Round plastic domes decorate a figure's shoulders. Each is a hollow moulding, held by one threaded rod through its middle, and tightening that rod would crush it. This part must prevent that.

- The dome is 125 mm high with 6 mm walls. Its flat back lies on a solid plate.
- The rod is M8, on the dome's axis.
- The front wall has a 9 mm hole for the rod; the back wall has one of 14.5 mm.
- The rod is tightened to about 1 kN.
- The part goes in from the back, before the dome is fitted.
- It sits outdoors, where water may collect, and can't be seen or repainted.
- 48 are needed each year.

The pull has to pass from the front wall to the solid plate without loading the hollow sides. A plain tube round the rod does that.

It goes in through the back wall and stands on the plate, with its other end against the inside of the front wall. Its length is therefore 125 − 6 = 119 mm.

An outside diameter of 14 mm slips through the 14.5 mm hole, and a wall of 2.5 mm leaves a 9 mm bore for the M8 rod. The ring between them has an area of 90 mm², so 1 kN presses on the plastic with 11 MPa.

6061-T6 aluminium is far stronger than this needs, and it doesn't rust where nobody can paint it. The tube is sawn square to length.

The part in FreeCAD (millimetres):

```python
"""Limiter 119."""

import FreeCAD as App
import Part
from FreeCAD import Vector

WALL = 6
SHOULDER_DOME = (178, 105, 125)
LIMITER = (14, 2.5)


def round_tube(d, wall, length):
    """A tube along +x."""
    outside = Part.makeCylinder(d / 2, length, Vector(0, 0, 0), Vector(1, 0, 0))
    bore = Part.makeCylinder(d / 2 - wall, length, Vector(0, 0, 0), Vector(1, 0, 0))
    return outside.cut(bore)


def make_limiter_119():
    return round_tube(*LIMITER, SHOULDER_DOME[2] - WALL)


result = make_limiter_119()
Part.show(result)
```
